The cam forces a thin ball bearing oval, and with it the flexible gear of a strain wave reducer. Depths are from its front face.

- Bearing, depth 0 to 6.2: bore 30.3 mm, radial play 0.02, inner ring 32.5 mm over its land. The gear around it must move out and in by 0.27 mm, adjustable to each gauged gear set.
- The bearing's loose cage, 34 to 38 mm in diameter, ends at depth 6.1 and must not walk out rearward.
- Motor hub through the middle: 18 mm, with 0.2 mm of float all round.
- Washer 24.5 x 0.8 mm, its front at depth 0.2.
- Coupling ring at depth 9.4: two opposite lugs point forward, 5.96 mm wide, 2 high, between diameters 22.6 and 28.
- Torque 0.39 Nm rated, 1.55 momentary; thrust 100 N.
- 3,000 a year.

An oval seat on an otherwise round part suggests turning first and milling the oval last, when the set's gauged sizes are known. C45 is strong enough unhardened, since the balls run on the bearing's own ring.

The oval measures 30.86 by 29.76 mm. That is the bore plus a 0.012 mm press, with 0.274 mm of wave: the 0.27 asked, plus half of the play that the press leaves. The press puts 210,000 x 0.012 / 30.3 = 83 MPa in the ring.

A 31.8 mm shoulder stops the bearing and stays below the ring's land, even at the short axis. Behind it a 36 mm collar overlaps the cage by 1 mm in radius and stands 0.5 mm clear of it. The collar also takes the lugs, in a slot 6 mm wide and 2.1 deep, which leaves 0.7 mm whole toward the cage. A recess of 25.5 x 1 mm holds the washer, and the bore is 18.4 mm.

The part in CadQuery (millimetres):

```python
"""Cam."""

import cadquery as cq

MODULE = 0.27
WAVE = MODULE
EDGE = 0.3  # edge break and lead-in
BEARING_BORE = 30.3
BEARING_W = 6.2
BEARING_PLAY = 0.02  # radial, as bought; the cam's press leaves 0.008 of it
CAM_SHOULDER_D = 31.8  # the bearing is pressed up to it
CAM_SHOULDER_W = 0.4
CAM_COLLAR_D = 36  # keeps the cage in the bearing and takes the Oldham lugs
CAM_COLLAR_W = 2.8
CAM_W = BEARING_W + CAM_SHOULDER_W + CAM_COLLAR_W
CAM_LEAD_IN = 0.2
CAM_PRESS = 0.012  # on the diameter, matched to the ring: 80 MPa of hoop stress, and 300 N of hold against 100 of thrust
CAM_WAVE = WAVE + (BEARING_PLAY - CAM_PRESS) / 2  # takes up the bearing's play at the long axis
RECESS_D = 25.5
RECESS_DEPTH = 1
HUB_D = 18
FLOAT = 0.2  # the cam centres itself by this much each way
SLOT_W = 6
SLOT_DEPTH = 2.1  # in the cam; the collar stays whole toward the cage
FLOAT_BORE = HUB_D + 2 * FLOAT


def oval(d, wave=WAVE):
    """Half axes of a circle of diameter d as the cam bends it; the long one lies along X."""
    return d / 2 + wave, d / 2 - wave


# Oval seat of the bearing, with its lead-in and shoulder
seat = (
    cq.Workplane("XY")
    .ellipse(*oval(BEARING_BORE + CAM_PRESS, CAM_WAVE))
    .extrude(-BEARING_W)
    .edges(">Z")
    .chamfer(CAM_LEAD_IN)
)
shoulder = (
    cq.Workplane("XY", origin=(0, 0, -BEARING_W))
    .circle(CAM_SHOULDER_D / 2)
    .extrude(-CAM_SHOULDER_W)
)
collar = (
    cq.Workplane("XY", origin=(0, 0, -CAM_W))
    .circle(CAM_COLLAR_D / 2)
    .extrude(CAM_COLLAR_W)
    .edges("%CIRCLE")
    .chamfer(EDGE)
)
cam = seat.union(shoulder).union(collar)

# Recess for the washer, and the bore that floats on the hub
cam = (
    cam.faces(">Z")
    .workplane(origin=(0, 0, 0))
    .cboreHole(FLOAT_BORE, RECESS_D, RECESS_DEPTH)
    .faces("<Z")
    .edges(cq.selectors.RadiusNthSelector(0))
    .chamfer(EDGE)
)

# Slots for the Oldham ring, across the collar on the short axis
slots = (
    cq.Workplane("XY", origin=(0, 0, -CAM_W))
    .rect(SLOT_W, 2 * CAM_COLLAR_D)
    .extrude(SLOT_DEPTH)
)

result = cam.cut(slots)
```
